- Feeds three hydraulic valves from one pressure line and gathers their return oil.
- The valves follow ISO 4401-03. Each is 46 mm wide and stands on the top face. Each valve's P and T ports lie on the block's centre line, 10.4 mm either side of the valve's middle; A and B lie 8.75 mm to the sides.
- Hose fittings are G 3/8: one supply, one return, and an A and a B for each valve.
- The floor below has bolt holes for M8 at ±75 mm lengthwise and ±29 mm across from the block's middle.
- 160 bar; up to 40 L/min in the return.
- Under a hood, beside a shaking petrol engine.
- One per machine, 150 a year.

Two long galleries do the sharing: pressure enters at one end, return leaves at the other. At 14 mm bore, 40 L/min flows at 4.3 m/s. They lie side by side, 19 mm apart, with 5 mm of metal between.

P and T open on the centre line, right above that wall. A straight drilling would cut into both galleries and join them. So each P hole leans about 10° to one gallery and each T hole to the other. A and B drop only 22 mm and leave through the sides, above the galleries.

Valves 46 mm wide stand at 50 mm pitch, which makes the block 180 × 80 × 80 mm. Cut from 6061-T6 square bar it needs no casting, and it drills fast. The valve face is milled to Ra 0.8 for the O-rings. Four blind M8 threads underneath take the floor bolts. Anodising protects the outside.

The part in CadQuery (millimetres):

```python
"""Manifold."""

import cadquery as cq

MANIFOLD = 80
MANIFOLD_L = 180
STATIONS = (-50, 0, 50)  # auger, steering, travel
VALVE_SCREWS = [(-15.5, -21.5), (-16.25, 19), (16.25, 19), (15.5, -21.5)]  # ISO 4401-03 subplate
VALVE_PT, VALVE_AB, VALVE_PORT = 10.4, 8.75, 6.5
GALLERY_D, GALLERY_Y, GALLERY_Z, GALLERY_L, WORK_PORT_Z = 14, 9.5, 25, 160, 58
PORT_D = 16.66
PORT_DEPTH = 21
VALVE_HOLE = 15
MANIFOLD_HOLE = 20
MANIFOLD_SCREWS = [(x, y) for x in (-75, 75) for y in (-29, 29)]
SIDES = (-1, 1)

# block, with the A and B ways and the valve screws drilled from the top
manifold = (
    cq.Workplane("XY")
    .box(MANIFOLD_L, MANIFOLD, MANIFOLD, centered=(True, True, False))
    .faces(">Z")
    .workplane(origin=(0, 0, MANIFOLD))
    .pushPoints([(x, s * VALVE_AB) for x in STATIONS for s in SIDES])
    .hole(VALVE_PORT, MANIFOLD - WORK_PORT_Z)
    .pushPoints([(station + x, y) for station in STATIONS for x, y in VALVE_SCREWS])
    .hole(5, VALVE_HOLE)
)

# P enters at +x and T leaves at -x; A and B leave at the sides
for s in SIDES:
    gallery_end = cq.Plane((s * MANIFOLD_L / 2, s * GALLERY_Y, GALLERY_Z), (0, 1, 0), (s, 0, 0))
    manifold = (
        manifold.copyWorkplane(cq.Workplane(gallery_end))
        .pushPoints([(0, 0)])
        .cboreHole(GALLERY_D, PORT_D, PORT_DEPTH - 4, GALLERY_L)
    )

    side = cq.Plane((0, s * MANIFOLD / 2, WORK_PORT_Z), (1, 0, 0), (0, s, 0))
    manifold = (
        manifold.copyWorkplane(cq.Workplane(side))
        .pushPoints([(x, 0) for x in STATIONS])
        .cboreHole(8, PORT_D, PORT_DEPTH - 4, MANIFOLD / 2 - VALVE_AB + VALVE_PORT / 2)
    )

    # slanted ways from the gallery up to the valves, running out past the top
    slant = cq.Plane(
        (s * VALVE_PT, s * GALLERY_Y, GALLERY_Z),
        (1, 0, 0),
        (0, -s * GALLERY_Y, MANIFOLD - GALLERY_Z),
    )
    manifold = manifold.cut(
        cq.Workplane(slant)
        .pushPoints([(x, 0) for x in STATIONS])
        .circle(VALVE_PORT / 2)
        .extrude(MANIFOLD - GALLERY_Z + 5)
    )

# mounting screws from below
manifold = manifold.cut(
    cq.Workplane("XY").pushPoints(MANIFOLD_SCREWS).circle(8 / 2).extrude(MANIFOLD_HOLE)
)

result = manifold
```
